A drone's battery, 42 g, must not slide on the roof plate that it is strapped to, nor rest on the screw heads there, and this part lies between the two. The heads are 3.5 mm across and 1.3 mm high, at x −25.4, y ±9.2; x −19.2, y ±10; x 0.8, y ±10; and x 41.7, y ±10, with x measured aft from the craft's centre. The plate narrows to 15.6 mm at x 9.4, where a 5 mm band passes round plate and battery, and the leads rise through a notch that begins at x 37.6; the battery presses with up to 3.2 N, outdoors, on 10,000 craft a year. The pad is glued to the plate, whose six slots, 2 mm wide, and 3 mm hole at x 18.4, y 0 stay open through it. The slots run from x −20.5 to 0 and from 17.7 to 35.3 at y ±5, and from x −23 to 3 and from 22.6 to 35.3 at y 0.

Thickness comes first: 1.6 mm holds the battery 0.3 mm above heads 1.3 mm high, so the 3.2 N rests on rubber and not on the screws. Chloroprene suits outdoor use and grips the battery's wrapping.

The top carries staggered dimples, 1.1 mm across and 0.6 mm deep, whose edges bite when the battery tries to slide. They are blind, which a cutting die can't make, so the pad is pressed in a flat mould. The mould then forms the outline and every opening in the same step.

The pad fills the plate between the post screws, from x −24.4 to 38.6, and stays narrow at the waist so that the band lies close. Two 4 mm holes clear the heads at x −19.2. The heads at x 0.8 lie outside its edge. The tail is notched for the leads.

CAD program (CadQuery, mm):

```python
"""Battery pad."""

import math
import cadquery as cq

STACK_PITCH = 26  # square of the flight board's screws, under the roof plate; the 3 mm hole lies over the rearmost
SCREW_R = STACK_PITCH / math.sqrt(2)
SLOT_W, SLOT_Y = 2, 5
TOP_SLOTS = [(-20.5, 0, SLOT_Y), (-23, 3, 0), (-20.5, 0, -SLOT_Y), (17.7, 35.3, SLOT_Y), (22.6, 35.3, 0), (17.7, 35.3, -SLOT_Y)]
TOP_HOLES = [(-36.2, 2), (SCREW_R, 3)]  # x, diameter
PAD_T, PAD_SCREW_D = 1.6, 4  # the battery lies 0.3 above the screw heads
PAD_OUTLINE = [(-24.4, 0, 0), (-24.4, 5.6, 0.8), (-22.9, 7, 0.8), (-22.9, 13.2, 1), (-16.6, 12.8, 3), (-6, 8, 8), (-1.7, 7.4, 8), (16, 7.6, 30),
               (38.6, 11.3, 1), (38.6, 6.6, 1), (36.6, 0, 9)]
DIMPLE_D, DIMPLE_DEPTH, DIMPLE_PITCH, DIMPLE_EDGE = 1.1, 0.6, 2.2, 0.85
VTX_X = -9.2
VTX_PITCH = 20
VTX_SCREWS = [(VTX_X + a * VTX_PITCH / 2, b * VTX_PITCH / 2) for a in (-1, 1) for b in (-1, 1)]


def outline(corners):
    """A polygon of (x, y, radius) with each corner rounded."""
    face = cq.Face.makeFromWires(cq.Wire.makePolygon([cq.Vector(x, y, 0) for x, y, _ in corners], close=True))
    for x, y, radius in corners:
        if radius:
            corner = min(face.Vertices(), key=lambda v: math.dist(v.toTuple(), (x, y, 0)))
            face = face.fillet2D(radius, [corner])
    return face.outerWire()


def both_sides(half):
    return half + [(x, -y, r) for x, y, r in reversed(half) if y]


def pad_plate():
    plate = cq.Workplane("XY").add(outline(both_sides(PAD_OUTLINE)[1:])).toPending().extrude(PAD_T)
    for start, end, y in TOP_SLOTS:
        plate = plate.pushPoints([((start + end) / 2, y)]).slot2D(end - start, SLOT_W).cutBlind(PAD_T)
    plate = plate.pushPoints(VTX_SCREWS[:2]).circle(PAD_SCREW_D / 2).cutBlind(PAD_T)
    return plate.pushPoints([(TOP_HOLES[1][0], 0)]).circle(TOP_HOLES[1][1] / 2).cutBlind(PAD_T)


pad = pad_plate()
body = pad.solids().val()
box, step = body.BoundingBox(), DIMPLE_PITCH / 2
grid = [(i * step, j * step) for i in range(int(box.xmin / step), int(box.xmax / step) + 1)
        for j in range(int(box.ymin / step), int(box.ymax / step) + 1) if (i + j) % 2]
rim = [edge.positionAt(k / count).toTuple()[:2] for edge in pad.faces("<Z").edges().vals()
       for count in [math.ceil(4 * edge.Length())] for k in range(count + 1)]
dimples = [p for p in grid if min(math.dist(p, q) for q in rim) > DIMPLE_EDGE and body.isInside(cq.Vector(*p, PAD_T / 2))]

# the grip pattern
dimple = cq.Solid.makeCone(DIMPLE_D / 2 - DIMPLE_DEPTH / 4, DIMPLE_D / 2, DIMPLE_DEPTH, cq.Vector(0, 0, PAD_T - DIMPLE_DEPTH))
pad = pad.cut(cq.Workplane("XY").pushPoints(dimples).eachpoint(lambda loc: dimple.moved(loc)))

result = pad
```
